- Rear wall of a control box that slides 300 mm out of a cart; all outside cables pass through it.
- Datum: middle of the wall, bottom of the box.
- It fits between sides 510 mm apart, on a 2 mm floor with 2 mm bend radii, and ends at 208 mm.
- The lid's rim hangs down to 185 mm outside it. Inside, the terminals of the switchgear on the floor stand up to 70 mm high.
- Cables: two battery leads of 10 mm, two motor bundles of 15 mm and three control cables of 6.4 mm. Each has its own gland: M20 for 6 to 12 mm, M25 for 11 to 17 mm. Glands are 4 mm wider across flats than their thread.
- The cables hang in loops behind and flex as the box moves.
- 60 a year.

Seven glands must stay clear of both the lid's rim and the switchgear. A single row at 127 mm lies midway between 70 and 185 mm, so nuts can be turned inside and the lid still comes off.

Five holes are 20.5 mm for M20 and two are 25.5 mm for M25, half a millimetre over the thread. The battery leads pass at +228 and +190 mm, the motor bundles at +140 and +20, and the control cables at -60, -100 and -140. The closest pair is 38 mm apart, enough for 24 mm nuts and a spanner.

The wall only holds cables, so flat 2 mm DC01 is enough; it also welds well to a box of the same sheet. It is laser-cut to 510 x 206 mm, with its two lower corners rounded to sit in the bends of the box. Nothing needs folding.

The part in OpenSCAD (millimetres):

```openscad
// Box back.

$fn = 96;

BOX_W = 514;
BOX_H = 208;
BOX_Z = 113;
BOX_T = 2;
BOX_R = 2;
GLAND_Z = 240;
GLAND_M = 20;
MOTOR_GLAND_M = 25;
// along the part's x, to the right as seen from behind the box
GLANDS = [
    ["plus", 228],
    ["minus", 190],
    ["right", 140],
    ["left", 20],
    ["rear", -60],
    ["front", -100],
    ["pilot", -140]
];
BOX_IN = BOX_W - 2 * BOX_T;
eps = 0.01;

function gland_size(use) = use == "left" || use == "right" ? MOTOR_GLAND_M : GLAND_M;

module hole(d, z0, z1) {
    translate([0, 0, z0 - eps])
        cylinder(d = d, h = z1 - z0 + 2 * eps);
}

// Plate with its two lower corners rounded
module box_wall() {
    linear_extrude(BOX_T)
        hull() {
            for (side = [-1, 1])
                translate([side * (BOX_IN / 2 - BOX_R), BOX_T + BOX_R])
                    circle(BOX_R);
            translate([-BOX_IN / 2, BOX_T + BOX_R])
                square([BOX_IN, BOX_H - BOX_T - BOX_R]);
        }
}

difference() {
    box_wall();
    for (gland = GLANDS)
        translate([gland[1], GLAND_Z - BOX_Z, 0])
            hole(gland_size(gland[0]) + 0.5, 0, BOX_T);
}
```
